For the thumb sticks of a toy's remote, design the cap that the thumb moves and that hides the mechanism; there are two in each remote, 400,000 a year. All heights are from the stick's pivot.

The lever is a plain round plastic pin, 4 mm across, ending 14.5 mm up. It swings 25° either way about each of two crossed axes, so the gimbal alone would let it lean 35° toward a corner. The remote's face has a round opening of 21.8 mm whose edge runs from 13.0 to 13.8 mm up; below that the opening widens at 55° from the vertical. The gimbal's frame is 15 mm square up to 2.8 mm, with two potentiometers reaching 10.3 mm from the middle, and the circuit board lies 8.1 mm down. No gap may show at full swing. The thumb needs about 10 mm of stick above the opening, and the cap must go on with one push and stay there.

A dome centred on the pivot keeps the same gap to the opening however the stick leans. Its radius is 16.4 mm, about 0.6 mm inside the nearest edge. The rim lies 4 mm above the pivot, 14° above the horizontal. A swing of 25° about one axis lifts it to 39°. Toward a corner the thumb post meets the opening at a lean of 29°, before the gimbal's 35°, and the rim is then at 43°. Both are still below the opening's edge at 50°, so no gap shows. The opening thus rounds off the corners of the stick's travel: there each axis gets about 21° of its 25°. The shell is 1.1 mm thick and clears the frame and potentiometers.

It is moulded in ABS and pressed on. The socket is 4.1 mm wide and grips the last 4 mm of the lever. Three small ribs in it each overlap the lever by 0.12 mm; they crush as the cap goes on, so the grip depends less on exact diameters than a plain press fit would. A flared mouth guides the lever in.

The thumb post rises to 25 mm, 11 mm above the opening. A tapered hole, 2.3 mm at the top, cores it out and leaves a wall of 1.3 to 1.8 mm, which limits sink marks.

The part in CadQuery (millimetres):

```python
"""Stick cap. About the stick's pivot."""

import math
import cadquery as cq

WALL = 1.1
DRAFT = 1
CRUSH, CRUSH_RIB_D = 0.12, 0.6  # three ribs in a stick cap's socket
DOME_R = 16.4
STICK_L = 25
LEVER_D, LEVER_L, LEVER_GRIP = 4, 14.5, 4


def tan(degrees):
    return math.tan(math.radians(degrees))


def pin(d, z0, z1, draft=DRAFT):
    """A round boss or core pin, d across at z0, narrowing by the draft toward z1."""
    height = abs(z1 - z0)
    cone = cq.Solid.makeCone(d / 2, d / 2 - height * tan(draft), height, cq.Vector(0, 0, z0), cq.Vector(0, 0, z1 - z0))
    return cq.Workplane(obj=cone)


mouth = LEVER_L - LEVER_GRIP

# the socket, with ribs that the lever crushes
ribs = (
    cq.Workplane("XY", origin=(0, 0, mouth))
    .polarArray((LEVER_D + CRUSH_RIB_D) / 2 - CRUSH, 0, 360, 3)
    .circle(CRUSH_RIB_D / 2)
    .extrude(LEVER_GRIP)
)
socket = (
    cq.Workplane("XY", origin=(0, 0, mouth))
    .circle((LEVER_D + 0.1) / 2)
    .extrude(LEVER_GRIP)
    .cut(ribs)
    .union(pin(LEVER_D + 0.5, mouth, mouth + 0.4, 45))
)

cap = (
    cq.Workplane("XY")
    .sphere(DOME_R)
    .cut(cq.Workplane("XY").sphere(DOME_R - WALL))
    .intersect(cq.Workplane("XY", origin=(0, 0, 4)).circle(DOME_R + 1).extrude(DOME_R))
    .union(pin(7.2, DOME_R - 1, mouth))
    .union(pin(5.6, DOME_R - 1, STICK_L, 2))
    .cut(socket)
    .cut(pin(2.3, STICK_L, DOME_R))  # cores out the thumb post
)

result = cap
```
